Please design the crossbar of a concrete mixer's stand. It joins two steel uprights whose facing sides are 858 mm apart. Each upright is 45 mm wide across the bar, with 4 mm outside corner radii.

Take x from the left upright's face and z from the uprights' lower ends. A folded bracket, 45.6 mm wide inside, slips over the right end. An M8 bolt crosses bracket and bar horizontally at x = 823, z = 14. Thin corner plates are welded along the middle of the bar's top at both ends.

The drum's tilt lock can twist one upright against the other with 90 N m, and the bar must carry all of it. The drum swings overhead, so stay between z = 0 and z = 70. The stand lives outdoors. We need 4,000 a year.

Twist decides the section. A 45 × 45 × 1.5 mm closed tube encloses about 1,890 mm², so 90 N m gives 90,000/(2 × 1,890 × 1.5) = 16 MPa of shear. An open channel of the same wall, with about 135 mm of developed width, would reach 3 × 90,000/(135 × 1.5²) = 890 MPa and fail.

S235 is ample and welds easily. The 45 mm width matches the uprights, so the side welds lie in the grooves left by their round corners, and the bracket slips over with 0.6 mm to spare. The top is at z = 45, well below the drum.

The tube is sawn square to 858 mm and drilled in a jig. One 9 mm hole passes through both walls for the M8 bolt, 8.5 mm below the tube's middle. No other machining is needed.

CAD program (OpenSCAD, mm):

```openscad
/* Beam. Its side welds lie flush in the grooves that the uprights' round corners leave.
The solid's x starts at the left upright's face; its z = 0 is the tube's middle, 22.5 mm above the uprights' lower ends */

$fn = 96;

// middles of the uprights
LEG_X = -440;
DRIVE_X = 458;
POST_W = 45;
POST_D = 40;
BEAM_Z = 444;
BEAM_H = 45;
BEAM_T = 1.5;
STAND_BOLTS = [458, 515];
BEAM_BOLT_X = 403;
M8_HOLE = 9;

BEAM_X = LEG_X + POST_D / 2;
BEAM_L = DRIVE_X - LEG_X - POST_D;

eps = 0.01;

module rounded_bar(w, h, r, l = BEAM_L) {
    rotate([90, 0, 90])
        linear_extrude(height = l)
            offset(r = r)
                square([w - 2 * r, h - 2 * r], center = true);
}

module bolt_hole() {
    translate([BEAM_BOLT_X - BEAM_X, 0, STAND_BOLTS[0] - BEAM_Z - BEAM_H / 2])
        rotate([90, 0, 0])
            cylinder(d = M8_HOLE, h = 2 * POST_W, center = true);
}

module beam() {
    difference() {
        rounded_bar(POST_W, BEAM_H, 2 * BEAM_T);
        translate([-eps, 0, 0])
            rounded_bar(POST_W - 2 * BEAM_T, BEAM_H - 2 * BEAM_T, BEAM_T, BEAM_L + 2 * eps);
        bolt_hole();
    }
}

beam();
```
